- Job: holds the upper end of a swinging link that carries the front of a stair-climbing wheelchair's track carriage.
- Datum: centre of a 40 × 40 × 4 steel cross beam, seen from the side.
- Link pivot: an M10 bolt, 9.6 ahead of the beam's centre and 37.6 below it.
- A bush flange, 22 across, is clamped against the lug's outboard face. The link's mid-plane runs 9 outboard of that face.
- Load: up to 2 kN along the link, push or pull, with most of the weight of chair and rider on one link.
- The link swings from 18 degrees ahead of vertical to 59 behind.
- Outdoors, wet, with road salt. 600 a year.

The pivot sits only 17.6 mm under the beam, so a flat plate can reach it directly. I laser-cut it from 6 mm S235 and weld it on, then coat it with the frame.

The link pulls 12 mm to the side of the plate's middle, so 2 kN bends it with 24 N m. Just under the beam the plate is about 42 wide: 42 × 6² / 6 = 252 mm³, or 95 MPa. At 4 mm thick that would be about 200 MPa, too near yield.

The profile wraps round the beam's lower rear corner. It gets about 30 mm of weld under the beam and 26 mm up its rear face, so fore-and-aft pull doesn't peel a single seam. The eye has a 14 mm radius round a 10.2 hole, which gives the 22 mm flange a full seat.

CAD program (OpenSCAD, mm):

```openscad
// Link lug, in side view: x runs rearward and y up from the floor under the rear axle, so the beam's centre is at (-584, 338).

$fn = 96;

BEAM = [-584, 338];
BEAM_W = 40;
BEAM_H = 40;
CLEAT_PITCH = 45;
PULLEY_TEETH = 14;
MIDDLE_TEETH = 29;
KNEE = [-212, 96];
CENTRE_ANGLE = 9.5;
PULLEY_SPAN = (MIDDLE_TEETH - PULLEY_TEETH) * CLEAT_PITCH / 4;
LINK_FOOT = [-120, 0];
LINK_L = 270;
LINK_LEAN = 21;
LINK_T = 6;
LINK_EYE_R = 14;
eps = 0.01;

function polar(r, angle, about = [0, 0]) = about + r * [cos(angle), sin(angle)];

// A point of a frame that sits at `at`, turned nose-down by angle, in its parent.
function seen(point, at, angle) = polar(point.x, angle, at) + polar(point.y, angle + 90);

LINK_TOP = polar(LINK_L, 90 + LINK_LEAN, seen(LINK_FOOT - [PULLEY_SPAN, 0], KNEE, CENTRE_ANGLE));

module disc(d, centre) {
    translate(centre) circle(d = d);
}

x = BEAM.x - BEAM_W / 2;
under = BEAM.y - BEAM_H / 2;
back = BEAM.x + BEAM_W / 2;

difference() {
    linear_extrude(LINK_T)
        hull() {
            disc(2 * LINK_EYE_R, LINK_TOP);
            disc(2 * 8, [back + 4, under - 2]);
            disc(2 * 6, [back + 4, under + 22]);
        }
    translate([x - 20, under, -eps])
        cube([back - x + 20, BEAM_H, LINK_T + 2 * eps]);
    translate([0, 0, -eps])
        linear_extrude(LINK_T + 2 * eps)
            disc(10.2, LINK_TOP);
}
```
